- Job: hold a plastic goods tray at a fixed height above the sheet-metal hatch of a shopping cart.
- Below: hatch, 3 mm thick, with 4.5 mm holes. Its underside can be reached before it is fitted.
- Above: tray floor, 3 mm ABS, its underside 11 mm above the hatch. At four of six places it has a 5 mm hole and is held down, with a 1.5 mm sealing washer on top; at the other two it only rests.
- The tray must come off from above while the spacers stay on the hatch.
- Load: 10 kg of groceries, in the worst case all over one spacer: 100 N down.
- Environment: indoors, dry under the tray.
- 600 a year.

The spacer has to stay on the hatch while the tray's screw comes out from above, so it needs a thread from each end. In 11 mm two blind holes would leave little thread, so one M4 thread runs right through. An M4 x 8 from below reaches 8 − 3 = 5 mm in. An M4 x 10 from above, through washer and floor, would reach 5.5 mm. That would leave 0.5 mm between their tips, which is too little: each screw may be 0.29 mm over its length, and the sealing washer gives as it is squeezed, so the tips could meet before the tray is tight and sealed. The screw from above is therefore an M4 x 8 too: it reaches 3.5 mm in and leaves 2.5 mm.

I saw it from 16 mm hexagon bar in 6061-T6, then face, drill and tap it on the lathe. The flats take a spanner while the screw from below is tightened. Under the tray no spanner reaches them, so that screw is tightened harder than the tray's, or the spacer could come loose with the tray's screw.

Both ends are chamfered to a 15 mm face. Round the tray's 5 mm hole that leaves 157 mm², so 100 N presses on the ABS with 0.6 MPa. The two places without a tray screw take the same piece.

The model below has only the spacer; a comment beside its sizes names the two screws and says which is tightened harder.

The model, in build123d:

```python
"""Tray spacer."""

import math
from build123d import *

TRAY_Z = 264
PLATE_Z = 100
PLATE_T = 5
POST_D, POST_H = 16, 140
DECK_T = 5
HATCH_T = 3
METRIC = {3: (0.5, 5.5, 2.5, 5.7, 1.65, 2), 4: (0.7, 7, 3, 7.6, 2.2, 2.5), 5: (0.8, 8.5, 4, 9.5, 2.75, 3), 6: (1, 10, 5, 10.5, 3.3, 4)}
PLATE_TOP = PLATE_Z + PLATE_T
DECK_Z = PLATE_TOP + POST_H
DECK_TOP = DECK_Z + DECK_T
HATCH_TOP = DECK_TOP + HATCH_T
LOW = (Align.CENTER, Align.CENTER, Align.MIN)


def cos(degrees):
    return math.cos(math.radians(degrees))


def pillar(d, length, thread, depth, hexagon=True):
    """A pillar, d across its flats or round, with a tapped hole in each end; with no depth, tapped right through."""
    pitch, r = METRIC[thread][0], d / 2 / (cos(30) if hexagon else 1)
    with BuildPart() as part:
        Cylinder(r + 0.1 * hexagon, length, align=LOW)
        chamfer(part.edges().filter_by(GeomType.CIRCLE), r + 0.1 * hexagon - d / 2 + 0.5)
        if hexagon:
            with BuildSketch():
                RegularPolygon(r, 6)
            extrude(amount=length, mode=Mode.INTERSECT)
        with Locations(Pos(0, 0, length), Rot(180, 0, 0)):
            Hole(thread / 2, depth or length)
            if depth:
                Hole((thread - pitch) / 2, depth + 3 * pitch)
    return part.part


TRAY_SPACER = (POST_D, TRAY_Z - HATCH_TOP, 4, 0)  # takes an M4 x 8 from below, and an M4 x 8 from above where the tray is held; the one from below is tightened harder

result = pillar(*TRAY_SPACER)
```
